One thumb has to unlock both legs of a tow handle together. This part sits inside the hollow grip and passes the push on. Datum: the grip's lower end, on the centre line; x across, z up.

- Two 6 mm push rods hang from it at x ±67.4, their upper ends at z 33. They must not come loose.
- The window in the grip's top is 45 x 12 mm; the surface there is at z 47.5.
- Inside, the grip is about 15 mm deep and reaches to x ±79. Ribs at x ±35 limit the travel: their faces are at z 36.5 above and z 25.5 below. 2.4 mm of stroke is needed.
- A return spring, 6.4 mm outside and 5.2 inside, stands on z 20.5 at the centre and is 25.5 mm long as fitted.

The thumb pushes with about 13 N, often off centre. Sun, sweat and rain. 6,000 a year.

If the thumb presses to one side, both rods must still move, so the part is a stiff beam with a key on top. Beam and key are one piece of PA6-GF30.

The beam is 146 mm long and 11.4 mm deep, and runs from z 28 to 36.5. These faces meet the grip's ribs and set the 2.4 mm stroke. Underneath it is hollowed to a channel, which keeps about half of its stiffness and avoids thick plastic. Solid ends hold the rods in 5 mm deep holes that taper from 6 to 5.91 mm, so that knurled rod ends press in tight.

The key is 44 x 11 mm at its foot, half a millimetre clear of the window all round. It stands 1.5 mm proud at rest and ends slightly below the surface when pressed. It is hollow from below; the spring pushes on its roof at z 46, round a 4.2 to 4.6 mm post that keeps it central.

The mould parts under the beam's web and needs no slides.

The part in CadQuery (millimetres):

```python
"""Button. The release button, with the channel bar that carries both push rods."""

import math
import cadquery as cq

DRAFT = math.tan(math.radians(1.2))
TUBE_X = 69
MIDDLE_TUBE = (23, 17, 1.2, 2.5, 384, 729)
GRIP_Z = 1001
GRIP_H = 47
PIN_WAIST = (2.6, 9.6)
WEDGE_GAP = 1
ROD_D = 6
ROD_TOP = GRIP_Z + 33
ROD_KNURL = 5


def tapered(z, width, height, radius, length, lean=DRAFT):
    """A rounded bar from z along Z (down if length is negative), which grows by lean a side for each mm."""
    sections = []
    for at in (0, length):
        grow = lean * abs(at)
        section = cq.Sketch().rect(width + 2 * grow, height + 2 * grow).vertices().fillet(radius + grow)
        sections.append(section.moved(cq.Location(cq.Vector(0, 0, z + at))))
    return cq.Workplane("XY").placeSketch(*sections).loft(ruled=True)


def cone(x, y, z0, z1, d0, d1):
    return cq.Workplane(obj=cq.Solid.makeCone(d0 / 2, d1 / 2, z1 - z0, cq.Vector(x, y, z0)))


def inside(tube):
    return tube[0] - 2 * tube[2], tube[1] - 2 * tube[2]


def pin_shoulder(host):
    return inside(host)[0] / 2 - 0.1


def wedge_x(host):
    """How far a push rod stands from the middle of its leg, toward the other leg; its conical tip draws back the pin that locks the leg."""
    return pin_shoulder(host) - PIN_WAIST[1] + WEDGE_GAP


ROD_X = TUBE_X - wedge_x(MIDDLE_TUBE)
BAR_HALF = ROD_X + 5.5

bar = ROD_TOP - GRIP_Z
button = (
    tapered(bar, 2 * BAR_HALF, 11.4, 5, 3.5, -DRAFT)
    .union(tapered(bar, 2 * BAR_HALF, 11.4, 5, -ROD_KNURL, -DRAFT))
    .union(tapered(bar + 3, 44, 11, 3, GRIP_H + 2 - bar - 3, -DRAFT))
    .cut(tapered(bar, 2 * ROD_X - 11, 7.6, 1.5, -(ROD_KNURL + 1)))
    .cut(tapered(bar - 1, 40, 7.4, 1.5, GRIP_H - bar, -DRAFT))
    .union(cone(0, 0, bar + 4, GRIP_H - 0.5, 4.2, 4.6))
)
for s in (-1, 1):
    button = button.cut(cone(s * ROD_X, 0, bar - ROD_KNURL, bar, ROD_D, ROD_D - 0.09))

result = button
```
